Design the part that centres a jack's saddle under the top beam of a 20-tonne shop press. The saddle is a round steel head, 49 mm across with a 1 mm bevel on its upper edge. It rises against the flat underside of a steel plate, 206 x 180 mm, and your part is fixed to that plate on the jack's axis.

The saddle must bear on the plate itself, which takes the whole 196 kN. Your part sees only sideways nudges. When the press is put together, the saddle may arrive up to 8 mm off centre and has to find its own way in.

Holes for a turning bar are drilled in the saddle's side. Their upper edges are 13.2 mm below the plate and must stay in reach. The press stands in damp, unheated workshops. Quantity: 3,000 a year.

A plain ring does this job: the saddle passes through it and bears on the plate, so the 196 kN never enters the ring. With so little load, mild steel S235 is enough, and it welds readily to the plate.

It is turned from thick tube of 69.85 mm outside and 50.8 mm bore, so its outside and bore need no turning. The bore leaves 0.9 mm round the 49 mm saddle.

The lower end flares at 45° to 66 mm. That takes in a saddle 8.5 mm off centre and leads it into the 5.1 mm of straight bore above. At the plate the ring keeps its full 9.5 mm wall, where the weld goes, and the thin rim is at the free end.

The height is 12.7 mm, which leaves the saddle's bar holes 0.5 mm clear below it. The ring is powder coated with the beam.

CAD program (FreeCAD, mm):

```python
"""Locator ring, the way up it is fitted: z = 0 is its free lower end, and the plate's underside is at z = RING_H."""

import FreeCAD as App
import Part
from FreeCAD import Vector

RING_D, RING_BORE, RING_MOUTH, RING_H = 69.85, 50.8, 66, 12.7
RING_FLARE = [(RING_MOUTH, 0), (RING_BORE, (RING_MOUTH - RING_BORE) / 2)]  # leads the saddle in


def turned(*sections):
    """A body of revolution about z from half sections of (diameter, height)."""
    points = [Vector(d / 2, 0, z) for section in sections for d, z in section]
    profile = Part.Face(Part.makePolygon(points + points[:1]))
    return profile.revolve(Vector(0, 0, 0), Vector(0, 0, 1), 360)


result = turned(RING_FLARE, [(RING_BORE, RING_H), (RING_D, RING_H), (RING_D, 0)])
Part.show(result)
```
